We need a brace for the nose of a floor-cleaning robot's steel frame. Heights are from the floor, y runs rearward from the nose.

A level nose plate has its top at z 136. Behind it a bulkhead rises from z 136 to 420, with its front face at y 250. On the right side it has a 44 mm hole for an exhaust hose, centred at z 282 and 20 mm outboard of the brace's outer face. Ahead stands a thin upright wall of 3 mm, rear face at y 143, from z 140 to 222. The brace ties all three together. A detergent canister 302 mm wide stands between the left and right braces.

Under the nose plate sits a castor that carries 1,000 N, or 3,000 N over bumps. Its wheel can touch the floor as far forward as y 158, so the nose wants to bend up about the bulkhead. Bumper springs also push the thin wall rearward, with 40 N on each side, 81 mm outboard of the brace. Floors are wet. 600 a year.

The castor's load sets the shape. Each brace takes half of 3,000 N, 92 mm ahead of the bulkhead: 138 N m. The metal should therefore be deepest at the bulkhead and may fall away toward the front.

I use a flat S235 plate of 3 mm, laser cut, welded along three edges and powder coated with the frame. Its foot runs the full 107 mm from wall to bulkhead. The rear edge is 164 mm high, which gives 138,000 / (3 x 164² / 6) = 10 MPa, so a thicker plate would add only weight. On the right, the exhaust hole reaches 2 mm under this edge between z 273 and 291, and the outer seam can't be laid there. I therefore stop it at z 265, while the inner seam runs on to the top. The model shows no seams, so a comment in it gives the welder this stop. Even the inner seam alone, with a throat of 2 mm, would see only 138,000 / (2 x 164² / 6) = 15.4 MPa. The front edge is 84 mm high and ends 2 mm below the thin wall's top, so it backs that wall over nearly its whole height. The springs push 81 mm further out, where the wall stands free, and bend it with 40 x 81 / (82 x 3² / 6) = 26 MPa, which it carries easily.

A straight slope and a short level top join the two heights. Being flat, the plate also serves as a side wall for the canister, and one cut part fits left and right.

The model, in CadQuery:

```python
"""Gusset, drawn lying flat: x is the brief's y, y is the height from the floor, z is the thickness."""

import cadquery as cq

SLOT_TOP = 222
THIN = 3
NOSE_TOP = 136
BULKHEAD_Y = 250
WALL_Y = 140

# Welding: on the right brace, the outer seam up the rear edge stops at y = 265, below the bulkhead's exhaust hole
points = [(WALL_Y + THIN, NOSE_TOP), (BULKHEAD_Y, NOSE_TOP), (BULKHEAD_Y, 300), (235, 300), (WALL_Y + THIN, SLOT_TOP - 2)]
thick = THIN

result = (
    cq.Workplane("XY")
    .polyline(points)
    .close()
    .extrude(thick)
    .edges(cq.selectors.NearestToPointSelector((235, 300, thick / 2)))
    .fillet(6)
)
```
